- Keeps gear grease away from the cables that pass through the middle of a robot joint.
- Heights are from the reducer's top face, up positive.
- Lower seat: a Ø100 bore from −44 down to a shoulder at −125, open at Ø88.9 below.
- Upper seat: a Ø100 bore in the gear chamber's roof, from +34 to its floor at +45.2.
- The two seats are bolted together and do not move against each other.
- Between them a hollow shaft with a Ø102 bore spins round the tube at up to 577 rpm.
- The cables reach 41.5 mm from the axis and twist as the joint turns.
- Grease outside, purge air at up to 4 kPa inside.
- 400 a year.

No seal rubs on this tube, since both its seats stand still. Two static O-rings are enough, and aluminium will do. It is turned from drawn 6061 tube and hard anodised against the cables' chafing.

The outside is Ø99.9, which slides into both seats and leaves 1.05 mm to the spinning shaft. The bore is Ø88.9, flush with the opening below, so the cables meet no step and keep about 3 mm of clearance. Both ends of the bore are chamfered by 1 mm.

At 170 mm long the tube is trapped between shoulder and roof with 0.2 mm of play and needs no screws. Each groove is 4.15 mm wide and lies 3 mm from its end, within the 11 mm upper seat. Its floor is 2.4 mm below the seat's wall, which squeezes a 3 mm cord by 20%. The wall under the groove is still 3.15 mm.

The part in FreeCAD (millimetres):

```python
"""Cable tube."""

import math
import FreeCAD as App
import Part
from FreeCAD import Vector


def chamfered(profile):
    """A profile's corners (r, z), or (r, z, c) with a chamfer c, as plain points."""
    points = []
    for before, here, after in zip([profile[-1], *profile], profile, [*profile[1:], profile[0]]):
        if len(here) == 2:
            points.append(here)
            continue
        for other in (before, after):
            run = math.dist(here[:2], other[:2])
            points.append(tuple(here[i] + (other[i] - here[i]) * here[2] / run for i in (0, 1)))
    return points


def seal_groove(lip, floor, z, width):
    """The corners (r, z) of a seal's groove, in falling z."""
    return [(lip, z + width / 2), (floor, z + width / 2), (floor, z - width / 2), (lip, z - width / 2)]


TUBE = 50
TUBE_BORE = 44.45
TUBE_Z = (-125, 45)
O_GROOVE = 4.15
O_DEPTH = 2.4
O_FROM_END = 3
TUBE_PLAY = 0.05


def tube_rings():
    """Where the two O-rings of a cable tube lie."""
    return TUBE_Z[0] + O_FROM_END + O_GROOVE / 2, TUBE_Z[1] - O_FROM_END - O_GROOVE / 2


def ring_groove(z):
    """The groove of an O-ring in a cable tube, in rising z."""
    return seal_groove(TUBE - TUBE_PLAY, TUBE - O_DEPTH, z, O_GROOVE)[::-1]


def tube_profile():
    r, (z0, z1) = TUBE - TUBE_PLAY, TUBE_Z
    return [(TUBE_BORE, z0, 1), (r, z0, 1), *[p for z in tube_rings() for p in ring_groove(z)], (r, z1, 1), (TUBE_BORE, z1, 1)]


profile = tube_profile()

points = [Vector(r, 0, z) for r, z in chamfered(profile)]
face = Part.Face(Part.makePolygon(points + points[:1]))

result = face.revolve(Vector(0, 0, 0), Vector(0, 0, 1), 360)
Part.show(result)
```
